This beam of a robot's upper axis (indoors, 1,000 a year) lies between 85 mm wide end blocks at x = 20 and 575, y from its middle, z from its underside. A 33 x 550 mm guide rail sits at z = 7.5 on M4 screws at y = ±9, 40 apart from x = 37.5 to 557.5; along it run guide blocks 50 mm wide from z = 10 up, under a carriage 64 mm wide from z = 21.5 up; each end block has M4 screws at (y, z) = (±22, 5) and (±37.5, 24), the first also 4 mm dowels at (±30, 5); side covers enter from above with tongues at y = ±37.8 to ±39.8, down to z = 34. Below, a plate holds it by M6 screws at x = 252 and 332 and 6 mm dowels at x = 292, all at y = ±29; cord holders need M3 at (189, 23), (220, 23) and (135, -6); M3 square nuts slide along both sides at z = 9, and a 5 kg tool travels 206 mm from the dowels.

Everything except the holes runs the full length, so I extrude a trough in 6063-T6 and mill its rail seat and underside. Walls 9 mm thick and 36.5 mm high give a second moment of about 130,000 mm⁴. The tool is 166 mm beyond the nearest plate screws, so the sag is 50 x 166³/(3 x 69,000 x 130,000) = 0.0085 mm.

The floor is 7.5 mm under the rail and 9.5 mm beside it. The 2 mm step is the shoulder that keeps the rail straight. The other side of the seat is 0.5 mm wider, so the rail can always be pushed against that shoulder. The thicker floor also gives the M6 holes 9.5 mm of thread and holds the end dowels.

A groove 2.6 mm wide and 3 mm deep takes each 2 mm tongue with 0.3 mm of play a side. The T-slots are 4.8 mm deep and leave 4.2 mm of wall. Round 8 mm openings near both ends let the square nuts in.

The model, in CadQuery:

```python
"""Y base."""

import cadquery as cq


def both(*points):
    """Each point (y, z) and its mirror image across the module."""
    return [(side * y, z) for y, z in points for side in (1, -1)]


def row(count, pitch, middle=0):
    return [middle + pitch * (k - (count - 1) / 2) for k in range(count)]


PITCH, TAP_DRILL = 0.7, 3.3  # M4
DOWEL_TIGHT, DOWEL_FREE = 0.02, 0.02  # the hole that keeps a dowel is reamed so much under size, the one that lifts off it so much over
MOTOR_BLOCK_T = 20
BLOCK_GRIP = 7  # of an end block under the heads of its screws
WALL = 9  # of a base
SEAM_GAP, GROOVE_W, GROOVE_DEEP, GROOVE_LAND = 3, 2.6, 3, 2.4  # the side cover's tongue stands in this groove
T_MOUTH, T_LIP, T_WIDE, T_DEEP = 3.4, 1.8, 7, 4.8  # T-slot for M3 square nuts
T_ENTRY, T_ENTRY_AT = 8, 6  # where the nuts go in
SEAM_ENTRY = 7  # the round place over it, where the seam widens
RAIL_FREE = 0.5  # a rail lies against one shoulder of its base
DOWEL = 4
DOWEL_L = 16
DOWEL_Z = 5
FOOT_SCREW = 6
FOOT_DOWEL = 6

W, LENGTH, SEAM, SLOT_Z = 85, 555, 38, 9
PORT, PORT_L = 4, 16
RAIL_W, RAIL_SEAT, RAIL_SHOULDER, RAIL_SCREW = 33, 7.5, 2, 4
MIDDLE = MOTOR_BLOCK_T + LENGTH / 2
BASE_H = SEAM - SEAM_GAP / 2
SHOULDER_Z = RAIL_SEAT + RAIL_SHOULDER
RAIL_HOLES = [(x, y) for y in (-9, 9) for x in row(14, 40, MIDDLE)]
BASE_PORTS = both((37.5, 24), (22, 5))
DOWELS = both((30, DOWEL_Z))

Y_REACH = 292  # from the middle of X to the Y motor housing
PLATE_SCREWS = [(x, y) for x in row(2, 58) for y in row(2, 80)]  # into Y from below
PLATE_DOWELS = [(x, 0) for x in row(2, 58)]
FEET = [(Y_REACH - y, x) for x, y in PLATE_SCREWS]
FOOT_DOWELS = [(Y_REACH - y, x) for x, y in PLATE_DOWELS]
CABLE_Y = 87.5
CHAIN_END_HOLES = [(-7, y) for y in row(2, 31)]
MOVING_END_X = 30  # from the middle of the X carriage
CLIP_AT, CLIP_EAR = (135, -17.5), 11.5  # under the Y base
CORD_SCREWS = [(Y_REACH - CABLE_Y - y, MOVING_END_X + x) for x, y in CHAIN_END_HOLES] + [(CLIP_AT[0], CLIP_AT[1] + CLIP_EAR)]


def turned(*profile):
    """A solid of revolution about z from its corners (radius, z)."""
    return cq.Workplane("XZ").polyline(list(profile)).close().revolve(360, (0, 0, 0), (0, 1, 0))


def tapped(d, deep):
    """A blind tapped hole, with its tap drill's hole and point."""
    r, end = TAP_DRILL / 2, deep + 3.5 * PITCH
    return turned((0, 1), (d / 2, 1), (d / 2, -deep), (r, -deep), (r, -end), (0, -end - 0.6 * r))


def drilled(d, deep):
    return turned((0, 0), (d / 2, 0), (d / 2, -deep), (0, -deep - 0.3 * d))


def wide_corner(edge):
    """The corners under the base and at the foot of its walls."""
    z = edge.Center().z
    return abs(z) < 0.01 or abs(z - SHOULDER_Z) < 0.01


side, z, top = W / 2, SLOT_Z, BASE_H
groove_out, groove_in = side - GROOVE_LAND, side - GROOVE_LAND - GROOVE_W
half = [
    (side, 0), (side, z - T_MOUTH / 2), (side - T_LIP, z - T_MOUTH / 2), (side - T_LIP, z - T_WIDE / 2), (side - T_DEEP, z - T_WIDE / 2),
    (side - T_DEEP, z + T_WIDE / 2), (side - T_LIP, z + T_WIDE / 2), (side - T_LIP, z + T_MOUTH / 2), (side, z + T_MOUTH / 2),
    (side, top), (groove_out, top), (groove_out, top - GROOVE_DEEP), (groove_in, top - GROOVE_DEEP), (groove_in, top),
    (side - WALL, top), (side - WALL, SHOULDER_Z),
]
section = half + [(-y, z) for y, z in half[::-1]]

body = cq.Workplane("YZ", origin=(MOTOR_BLOCK_T, 0, 0)).polyline(section).close().extrude(LENGTH)
body = body.edges("|X").filter(lambda e: not wide_corner(e)).fillet(0.4)
body = body.edges("|X").filter(wide_corner).fillet(1)

# the seat of one wide rail
body = body.cut(
    cq.Workplane("XY", origin=(MOTOR_BLOCK_T, -RAIL_W / 2, RAIL_SEAT))
    .box(LENGTH, RAIL_W + RAIL_FREE, top - RAIL_SEAT, centered=False)
)

# holes through the floor
for places, d in (
    (RAIL_HOLES, RAIL_SCREW),
    (FEET, FOOT_SCREW),
    (FOOT_DOWELS, FOOT_DOWEL + DOWEL_FREE),
    (CORD_SCREWS, 3),
):
    body = body.cut(cq.Workplane("XY").pushPoints(places).circle(d / 2).extrude(11))

# holes in the ends
port = tapped(PORT, PORT_L - BLOCK_GRIP + 1.5)
for x, angle in ((MOTOR_BLOCK_T, -90), (MOTOR_BLOCK_T + LENGTH, 90)):
    for y, z in BASE_PORTS:
        body = body.cut(port.rotate((0, 0, 0), (0, 1, 0), angle).translate((x, y, z)))
dowel = drilled(DOWEL - DOWEL_TIGHT, DOWEL_L / 2 + 1).rotate((0, 0, 0), (0, 1, 0), -90)
for y, z in DOWELS:
    body = body.cut(dowel.translate((MOTOR_BLOCK_T, y, z)))

# places near both ends of each side
for tool, z in ((drilled(T_ENTRY, T_DEEP), SLOT_Z), (drilled(SEAM_ENTRY, GROOVE_LAND), SEAM)):
    for y, angle in ((W / 2, -90), (-W / 2, 90)):
        for x in row(2, LENGTH - 2 * T_ENTRY_AT, MIDDLE):
            body = body.cut(tool.rotate((0, 0, 0), (1, 0, 0), angle).translate((x, y, z)))

result = body
```
